As the tonearm of a record player nears the end of a record, this part passes its movement to a small trip lever. Place the datum on the axis of the gear that carries the lever, with heights from the deck. The arm's axis is at (-148.7, 0). A plate on it, from -30 to -32.5 mm, has a 1.3 mm hole at radius 22 mm, which swings from bearing 109.5 to 70.5 degrees. The hole's top is countersunk to 2.6 mm across, 1 mm deep. The other end is guided by a slot 1.45 mm wide along y = 10 mm, in a floor with faces at -25.5 and -28 mm. Below the floor a screw at (12, 7.1) has a 12 mm washer head, whose upper face at -29.85 mm keeps the part from dropping out of the slot. At the end of the swing it must stand at x = 42.5 mm and meet a peg that hangs down to -24.5 mm. The push is below 0.1 N, and friction must be slight because the stylus pays for it. Yearly quantity: 100,000.

The force is tiny and the distance long, so a bent wire is the lightest and cheapest link. Stainless steel needs no plating that could flake or drag in the slot.

At the end of the swing the hole is at (-141.4, 20.7) and the guided end at (42.5, 10). The distance between them, 184.2 mm, is the rod's length. Over the whole swing its end travels 14.7 mm along the slot.

A 1.2 mm wire fits both hole and slot with a little play. It buckles only at about 9.87 x 193,000 x 0.102 / 184^2 = 5.7 N, far above the load.

The rod lies at -29.2 mm, between plate and floor, with 0.05 mm to the washer head below it. One end turns down 5.2 mm and stands 1.9 mm out below the plate. The other rises 8.2 mm through the slot to -21 mm and overlaps the peg by 3.5 mm. Both bends have a radius of 1.8 mm, one and a half wires. The lower one ends 1 mm below the plate's top, and the countersink makes room for it.

The part in FreeCAD (millimetres):

```python
"""Trip rod, drawn along x with z up.

The origin is where the axis of the end that turns down meets that of the long run, which lies 29.2 mm below the deck.
"""

from math import atan2, cos, degrees, radians, sin
import FreeCAD as App
import Part
from FreeCAD import Vector


def polar(r, angle, centre=Vector(0, 0)):
    return centre + Vector(r * cos(radians(angle)), r * sin(radians(angle)))


def bearing(v):
    return degrees(atan2(v.y, v.x))


SPINDLE = Vector(-20, -21.5)
ARM = Vector(149, 106)
SWING = 39
MODULE = 1
PINION_TEETH = 18
CAM_TEETH = 108
CAM_ANGLE = bearing(SPINDLE - ARM)
CAM = polar(-MODULE * (PINION_TEETH + CAM_TEETH) / 2, CAM_ANGLE, SPINDLE)
PUSHER_Z = -21


def by_cam(x, y):
    return polar(y, CAM_ANGLE + 90, polar(x, CAM_ANGLE, CAM))


ROD_D, ROD_Z, ROD_R, ROD_SIDE, ROD_END = 1.2, -29.2, 22, 10, 42.5
ROD_BEND, ROD_HOOK, ROD_RISE = 1.8, 5.2, PUSHER_Z - ROD_Z
ROD_ANGLE = CAM_ANGLE + 90 + SWING / 2
ROD_L = (by_cam(ROD_END, ROD_SIDE) - polar(ROD_R, ROD_ANGLE - SWING, ARM)).Length

start = Vector(0, 0, -ROD_HOOK)
a = Vector(0, 0, -ROD_BEND)
b = Vector(ROD_BEND, 0, 0)
c = Vector(ROD_L - ROD_BEND, 0, 0)
d = Vector(ROD_L, 0, ROD_BEND)
end = Vector(ROD_L, 0, ROD_RISE)
mid = ROD_BEND * (1 - cos(radians(45)))

path = Part.Wire([
    Part.makeLine(start, a),
    Part.Arc(a, Vector(mid, 0, -mid), b).toShape(),
    Part.makeLine(b, c),
    Part.Arc(c, Vector(ROD_L - mid, 0, mid), d).toShape(),
    Part.makeLine(d, end),
])
profile = Part.Wire([Part.makeCircle(ROD_D / 2, start)])
rod = path.makePipeShell([profile], True, False)

result = rod
Part.show(result)
```
